- Yearly 600, one per transformer: the beam in front of the top yoke. It squeezes the yoke, holds the coils down and takes the crane's pull.
- Datum: the core's middle at floor level; x runs to the right.
- An 820 mm liner on the yoke faces it 115 in front of the middle, and needs about 0.1 MPa at its centre too. No bolt may pierce the core, which ends at x ±420.
- M12 bolts: x ±437 at height 957, x ±480 at 917.
- Three 19.8 mm pins at x 0 and ±360, height 941, hold tie plates behind and insulators in front, whose 48 mm feet need a flat seat.
- Six M10 screws with locknuts press the coils from height 897, about 1 kN each, at x ±89.2, ±270.8 and ±449.2.
- Lifting lugs on top, x ±305: up to 6.4 kN each.
- Seven M4 wiring clips underneath, every 120 from x -420 to 300.

An insulator's foot needs 48 mm of flat. Tube of 80 x 40 x 5 has 65 between its rounded edges, and its 5 mm wall takes the M10 and M4 threads directly. It is 1,120 long, sawn, drilled, tapped and painted.

Lifting hardly loads it. A lug stands 55 from the nearest pin, so 6,400 x 55 x 305 / 360 = 298,000 N mm, on about 19,000 mm³, gives 16 MPa.

Clamping decides the steel. The bolts pass outside the core, and a straight tube would bow off the yoke's middle. So it is cambered toward the yoke by 2.4 over 800, set at x 0 and ±180, and pulled straight, as shown. An even arc would leave the yoke's middle unpressed; under an even pressure the bending peaks there, with a factor of 9.6 where an arc has 8: 210,000 x 20 x 9.6 x 2.4 / 800² = 151 MPa, and by estimate 200 beside the middle pin. That calls for S355.

The pin holes are 20, through both walls; the bolt holes are 14. Two 9 mm holes in the top at the left end are spare.

The model, in FreeCAD:

```python
"""Upper front clamp. The origin is the tube's middle, 135 in front of the core's middle and 937 above the floor; y runs to the rear."""

import math

import FreeCAD as App
import Part
from FreeCAD import Vector

PITCH = 360
LIMB_X = (-PITCH, 0, PITCH)
ARC_FRONT = -46  # centre of the oblong coils' front ends
PACKETS = [(120, 72), (115, 77), (110, 81), (100, 88), (90, 93), (75, 99), (60, 105)]
CORE_Y = PACKETS[-1][1]
STRIP_T = 4
TIE_T = 6
TUBE_H, TUBE_W, TUBE_WALL, TUBE_R = 80, 40, 5, 7.5
UPPER_L = 1120
CLAMP_IN = CORE_Y + STRIP_T + TIE_T
CLAMP_Y = CLAMP_IN + TUBE_W / 2
UPPER_Z = 937
INSULATOR_Z = 941
UPPER_PIN_Z = INSULATOR_Z  # the upper front tie pins also carry the HV insulators
TIE_PIN_HOLE = 20
UPPER_BOLTS = [(side * x, z) for side in (-1, 1) for x, z in ((437, 20), (480, -20))]
SPARE_TOP_X = (-545, -495)
BLOCK_SEAT = 126
PRESSURE_THREAD = 10
FRONT_ANGLE = math.asin((CLAMP_Y + ARC_FRONT) / BLOCK_SEAT)
CLIP_REACH = 10
TRIP_CLIP_X = (300, 180, 60, -60, -180, -300, -420)
TRIP_Y = -CLAMP_IN - TUBE_R
M8_HOLE = 9
M12_HOLE = 14
PAN_THREAD = 4


def rounded_bar(length, width, height, radius):
    """Bar along x, centred on the origin, with its long edges rounded."""
    bar = Part.makeBox(length, width, height, Vector(-length / 2, -width / 2, -height / 2))
    return bar.makeFillet(radius, [e for e in bar.Edges if abs(e.Length - length) < 1e-6])


def tube(length):
    """Clamp tube along x, standing on its narrow side."""
    outer = rounded_bar(length, TUBE_W, TUBE_H, TUBE_R)
    inner = rounded_bar(length, TUBE_W - 2 * TUBE_WALL, TUBE_H - 2 * TUBE_WALL, TUBE_R - TUBE_WALL)
    return outer.cut(inner)


def cross_hole(diameter, x, z):
    """Cutter through both upright walls."""
    return Part.makeCylinder(diameter / 2, 2 * TUBE_W, Vector(x, -TUBE_W, z), Vector(0, 1, 0))


def under_hole(diameter, x, y):
    """Cutter through the bottom wall."""
    return Part.makeCylinder(diameter / 2, 2 * TUBE_R, Vector(x, y, -TUBE_H / 2 - TUBE_R))


def top_hole(diameter, x, y):
    """Cutter through the top wall."""
    return Part.makeCylinder(diameter / 2, 2 * TUBE_R, Vector(x, y, TUBE_H / 2 - TUBE_R))


FRONT_CLIP_TAPS = [(x, TRIP_Y - CLIP_REACH + CLAMP_Y) for x in TRIP_CLIP_X]

# Where along the clamp its six pressure screws stand
BLOCK_SEATS = [x + way * BLOCK_SEAT * math.cos(FRONT_ANGLE) for x in LIMB_X for way in (-1, 1)]

holes = [cross_hole(M12_HOLE, x, z) for x, z in UPPER_BOLTS]
holes += [cross_hole(TIE_PIN_HOLE, x, UPPER_PIN_Z - UPPER_Z) for x in LIMB_X]
# Toward the coils: M10 for the pressure screws
holes += [under_hole(PRESSURE_THREAD, x, 0) for x in BLOCK_SEATS]
holes += [under_hole(PAN_THREAD, x, y) for x, y in FRONT_CLIP_TAPS]
holes += [top_hole(M8_HOLE, x, 0) for x in SPARE_TOP_X]

result = tube(UPPER_L).cut(holes)
Part.show(result)
```
